A spraying drone stands on two bent leg hoops of 18 mm aluminium tube. Each is held under the hub by two clamps, 77 mm either side of the centreline. You're designing the removable lower half.

Datum is the tube's axis at the clamp's middle. The fixed upper half ends 0.5 mm above the axis and has M3 threads 13 mm either side of it. The tube is straight for only 5.3 mm outboard of the datum; then its bend begins.

In the worst landing both feet on one side take 600 N upward and 150 N outward. The hoop then levers on its near clamp and pulls down on the far cap with about 1.23 kN.

The same part also closes two pump clamps on a straight 18 mm tube, with the same threads and far less load. It sees spray, mud and rinsing. The yearly need is 1,200.

The bend decides the thickness. At 8 mm along the tube the cap ends 4 mm from its middle, 1.3 mm short of the curve, so it bears on straight tube only.

It is milled from 6061-T6 and anodised: 34 mm wide and 12.5 high, with a half-round seat for the 18 mm tube. The face lies 0.5 mm below the axis, so the screws close on the tube across a 1 mm gap. Two 3.4 mm holes at 13 mm leave 2.3 mm of metal both to the seat and to the outer edge.

Two M3 screws at 1.5 kN each grip with 3 kN, more than twice the 1.23 kN that pulls on the cap. The crown is 4 mm deep. With the tube seated evenly, tension is 1,500 / (8 x 4) = 47 MPa and bending adds about 140. That makes some 190 MPa against 240 at yield, so the screws need a set torque.

The part in CadQuery (millimetres):

```python
"""Leg cap."""

import cadquery as cq

SIDES = (-1, 1)
M3, M4, M5, M6 = 3, 4, 5, 6
CLEAR = {M3: 3.4, M4: 4.5, M5: 5.5, M6: 6.6}
SPLIT = 1  # the gap that a clamp's screws draw on
LEG_D = 18
LEG_CLAMP_W = 34
LEG_CLAMP_H = 13
LEG_CLAMP_T = 8
LEG_CLAMP_SCREW = 13


def clamp_half(bore, width, height, thick, screw, hole):
    """Half a tube clamp, under the tube's axis, which runs along x. A seat's screw holes are tapped, a cap's are clear."""
    tube = cq.Workplane("YZ").circle(bore / 2).extrude(thick, both=True)
    return (
        cq.Workplane("YZ")
        .center(0, -(height + SPLIT / 2) / 2)
        .rect(width, height - SPLIT / 2)
        .extrude(thick / 2, both=True)
        .cut(tube)
        .copyWorkplane(cq.Workplane("XY"))
        .pushPoints([(0, s * screw) for s in SIDES])
        .hole(hole)
    )


LEG_CLAMP = (LEG_D, LEG_CLAMP_W, LEG_CLAMP_H, LEG_CLAMP_T, LEG_CLAMP_SCREW)

result = clamp_half(*LEG_CLAMP, CLEAR[M3])
```
